This is the last electrode before a mass filter: it passes the ion beam on and shields it from its surroundings. Positions run along the beam from the inner edge of the part's seat.

- Sits in a ceramic holder of two half shells, in a groove 18 mm across and 6 mm wide, between ribs of 14 mm bore.
- The electrode before it ends at -2 mm and mustn't be touched; they differ by up to 250 V.
- The mass filter begins at 11 mm.
- The beam needs a 4 mm opening at the entry side and free space behind it.
- A wire through the holder touches the rim at 3 mm.
- High vacuum, up to 350 °C, non-magnetic, cleaned often.
- 1,000 a year.

The seat is round and the beam central, so this is a small turned cup of stainless 316, which stands heat and repeated cleaning.

Outside it measures 17.92 mm, which leaves 0.04 mm a side in the groove. That centres the opening, yet the half shells still close round it. Its length of 5.8 mm leaves 0.2 mm, so the ceramic isn't squeezed.

The floor faces the incoming beam. It is 1 mm thick and has the 4 mm opening. Behind it the cup opens to 12 mm, so the ions see an even potential on their way to the filter and few of them strike metal. The floor lies flush with the seat's edge, which keeps the full 2 mm to the electrode before it.

The rim is about 3 mm thick, a solid face for the wire at mid-length. A small chamfer at the entry edge eases it into the holder.

CAD program (CadQuery, mm):

```python
"""Entrance lens."""

import cadquery as cq


def turned(profile):
    """A profile of corners (radius, z), revolved about z."""
    return cq.Workplane("XZ").polyline(profile).close().revolve(360, (0, 0), (0, 1))


def lens(length, aperture):
    return turned([(aperture / 2, 0), (8.7, 0), (8.96, 0.3), (8.96, length), (6, length), (6, 1), (aperture / 2, 1)])


entrance = lens(5.8, 4)

result = entrance
```
